We need 800 a year of the lower suspension arm for a small outdoor robot; one shape should serve all four corners. Take a along the inner pivot, from the wheel axle toward the robot's near end, and s outward from that pivot. At s 0 the arm turns on a 10 mm pin in flanged bushes, 12 mm outside, and may fill a -48 to -25 and 31.5 to 52.5. At s 90 a wheel upright, a -17 to 17 over its flanges, hangs on a 10 mm shoulder screw with 60 mm of grip. A damper eye 24 wide and 20 across sits at a -22 to 2, s 63, on an M8 screw and pushes down with 730 N. A kerb adds 1.3 kN along a, acting 145 mm out from the inner pivot. The arm swings through 28 degrees.

The kerb load acts far out and must leave through two inner eyes 78.5 mm apart: 1.3 × 145 / 78.5 gives 2.4 kN on each. So the eyes fill the room they have.

The arm is a 14 mm plate with round 20 mm eyes, milled from 6061-T6 from both sides. Around a 12 mm bush that leaves 4 mm of metal. Its faces are alike, so turned over it fits the opposite side of the robot.

A slot from s 41 outward takes the damper, whose eye only reaches in to s 53. Inboard of it a 14 mm wide bar ties the two legs together. The outer fork's legs are 17 and 9 mm thick, which with the 34 mm gap makes the screw's 60 mm grip. The inner eyes are reamed 12 mm in one line, and 0.1 mm is taken off each eye face as end play.

The model, in FreeCAD:

```python
"""Lower wishbone."""

import math
import FreeCAD as App
import Part
from FreeCAD import Vector

PX = Vector(1, 0, 0)
NX = Vector(-1, 0, 0)
LEAD_IN = 0.4
ARM_LENGTH = 90
ARM_T = 14
EYE_R = 10
PIN_D, BUSH_D, BUSH_FLANGE, END_PLAY = 10, 12, 1, 0.1
END_EYE, LOWER_EYE, UPRIGHT_EYE = (31.5, 52.5), (-48, -25), (-16, 16)  # from a to a
LOWER_FORK = (-34, 26)
DAMPER_A = -10
DAMPER_EYE = 24
DAMPER_ON_ARM = 63
DAMPER_GAP = (DAMPER_A - DAMPER_EYE / 2, DAMPER_A + DAMPER_EYE / 2)


def outline(points, z=0):
    """A closed face through corners (x, y), or (x, y, radius) where a corner is rounded."""
    corners = [Vector(p[0], p[1], z) for p in points]
    rounds = []
    for i, p in enumerate(points):
        corner = corners[i]
        if len(p) == 2:
            rounds.append((corner,))
            continue
        radius = p[2]
        back = (corners[i - 1] - corner).normalize()
        ahead = (corners[(i + 1) % len(corners)] - corner).normalize()
        half = back.getAngle(ahead) / 2
        reach = radius / math.tan(half)
        middle = corner + (back + ahead).normalize() * (radius / math.sin(half) - radius)
        rounds.append((corner + back * reach, middle, corner + ahead * reach))
    edges = []
    for i, ends in enumerate(rounds):
        edges.append(Part.makeLine(rounds[i - 1][-1], ends[0]))
        if len(ends) == 3:
            edges.append(Part.Arc(*ends).toShape())
    return Part.Face(Part.Wire(edges))


def drill(solid, holes):
    """Holes, with a lead-in on those that are reamed."""
    for kind, at, way, d, depth in holes:
        r = d / 2
        solid = solid.cut(Part.makeCylinder(r, depth, at, way))
        if kind == "ream":
            solid = solid.cut(Part.makeCone(r + LEAD_IN, r, LEAD_IN, at, way))
    return solid


def played(eye):
    """An eye's two faces, with the end play taken off."""
    return eye[0] + END_PLAY, eye[1] - END_PLAY


def arm_section(x):
    """A wishbone seen along its pivots: a plate with a round eye at each end."""
    radius = 5
    rise = ARM_T / 2 + radius
    centre = Vector(0, math.sqrt((EYE_R + radius) ** 2 - rise ** 2), rise)
    on_eye = centre * (EYE_R / (EYE_R + radius))
    on_plate = Vector(0, centre.y, ARM_T / 2)
    middle = centre + ((on_eye + on_plate) * 0.5 - centre).normalize() * radius
    eye_end = Vector(0, -EYE_R, 0)

    def place(v, far, side):
        return Vector(x, ARM_LENGTH - v.y if far else v.y, side * v.z)

    edges = []
    for far, side in ((False, -1), (True, 1)):
        edges += [
            Part.Arc(place(on_eye, far, -side), place(eye_end, far, side), place(on_eye, far, side)).toShape(),
            Part.Arc(place(on_eye, far, side), place(middle, far, side), place(on_plate, far, side)).toShape(),
            Part.makeLine(place(on_plate, far, side), place(on_plate, not far, side)),
            Part.Arc(place(on_plate, not far, side), place(middle, not far, side), place(on_eye, not far, side)).toShape(),
        ]
    return Part.Face(Part.Wire(edges))


(END_0, END_1), (LOWER_0, LOWER_1) = map(played, (END_EYE, LOWER_EYE))
ROOT, TIP, NECK, FORK_GAP = -EYE_R - 2, ARM_LENGTH + EYE_R + 2, 75, UPRIGHT_EYE[1] + BUSH_FLANGE
LOWER_PLAN = [(END_0, ROOT), (END_1, ROOT), (END_1, 13, 6), (43, 31, 10), (LOWER_FORK[1], 49, 8), (LOWER_FORK[1], TIP), (FORK_GAP, TIP), (FORK_GAP, NECK, 4.5), (DAMPER_GAP[1], NECK, 2),
              (DAMPER_GAP[1], 41, 4.5), (DAMPER_GAP[0], 41, 4.5), (DAMPER_GAP[0], NECK + 1, 4.5), (-FORK_GAP, NECK + 6), (-FORK_GAP, TIP), (LOWER_FORK[0], TIP), (LOWER_FORK[0], NECK + 2, 4.5),
              (LOWER_0, NECK - 2, 2), (LOWER_0, ROOT), (LOWER_1, ROOT), (LOWER_1, 27, 12), (END_0, 27, 16)]
# kind, at, way, d, depth
LOWER_HOLES = [("ream", Vector(END_1, 0, 0), NX, BUSH_D, END_1 - LOWER_0),
               ("ream", Vector(LOWER_FORK[1], ARM_LENGTH, 0), NX, PIN_D, LOWER_FORK[1] - LOWER_FORK[0]),
               ("drill", Vector(LOWER_0, DAMPER_ON_ARM, 0), PX, 8.2, LOWER_FORK[1] - LOWER_0)]

arm = arm_section(-100).extrude(Vector(200, 0, 0))
arm = arm.common(outline(LOWER_PLAN, -2 * EYE_R).extrude(Vector(0, 0, 4 * EYE_R)))
arm = drill(arm, LOWER_HOLES)

result = arm
Part.show(result)
```
